A roller chain inside our robot's hull needs a tensioner that the chain slides along. It presses the upper run down, so that the chain bends by 15° on each side.

Take the hull wall as datum, and the chain's upper edge at the bend as height zero.
- Chain: 06B, 10.8 mm wide over its plates, its middle 26 mm from the wall.
- Wall: two M6 threads, 40 mm apart, at height 26.
- Jack screw: M6, from above, midway between those threads and 21 mm from the wall. It bears on a hardened pad of 16 × 3 mm.
- The jack's block is 22 mm wide and reaches 30 mm from the wall. Its underside is at height 34.
- A tray stands 38 mm from the wall.

Setting range is 8 mm up and down. At the motor's peak the chain pulls 2.07 kN. The hull is dry inside but not clean. Quantity: 200 a year.

The chain pushes up with 2 × 2.07 kN × sin 15° = 1.07 kN. Clamping screws alone might slip under that, so the jack screw takes the force and the two M6 screws only hold the shoe to the wall.

I mill it from acetal, which slides on a steel chain without a separate lining. The underside is an arc of 50 mm radius over a length of 56 mm. It curves well past the 15° contact, so the chain meets no edge.

The shoe is 32 mm wide. That covers the chain's plates, which slide on it, and leaves 6 mm to the tray for screw heads. Two upright slots, 7 × 32 mm, cover the 8 mm of travel each way.

A notch 25 mm wide lets the shoe rise past the 22 mm jack block. In its floor a recess holds the steel pad, which spreads the force to 1,070 / 201 = 5.3 MPa. The bare end of an M6 screw would press with 38 MPa or more.

CAD program (OpenSCAD, mm):

```openscad
// Chain shoe. The hull wall is at y = 16, and the chain's upper edge at the bend is at z = 0.

$fn = 96;
eps = 0.01;

SHOE_R = 50;
SHOE = [56, 32, 46];
SHOE_SLOTS = [[-20, 26], [20, 26]];
SHOE_NOTCH = [25, 24];
SHOE_PAD = [16, 3];
SHOE_JACK_Y = 21;

length = SHOE[0];
width = SHOE[1];
height = SHOE[2];

module slot(length, width) {
    hull()
        for (s = [-1, 1])
            translate([0, s * (width - length) / 2])
                circle(d = length);
}

module notch(r) {
    translate([-SHOE_NOTCH[0] / 2, SHOE_NOTCH[1]])
        offset(r = r)
            offset(delta = -r)
                square([SHOE_NOTCH[0], 2 * height - SHOE_NOTCH[1]]);
}

// The shoe seen along y, with z up the page.
module profile() {
    difference() {
        intersection() {
            translate([-length / 2, -eps])
                square([length, height + eps]);
            translate([0, SHOE_R])
                circle(SHOE_R, $fn = 360);
        }
        for (p = SHOE_SLOTS)
            translate(p)
                slot(7, 32);
        notch(4.2);
    }
}

difference() {
    rotate([90, 0, 0])
        linear_extrude(width, center = true)
            profile();

    // Seat for the jack's pad in the floor of the notch.
    translate([0, width / 2 - SHOE_JACK_Y, SHOE_NOTCH[1] - SHOE_PAD[1]])
        cylinder(d = SHOE_PAD[0] + 0.2, h = SHOE_PAD[1] + eps);
}
```
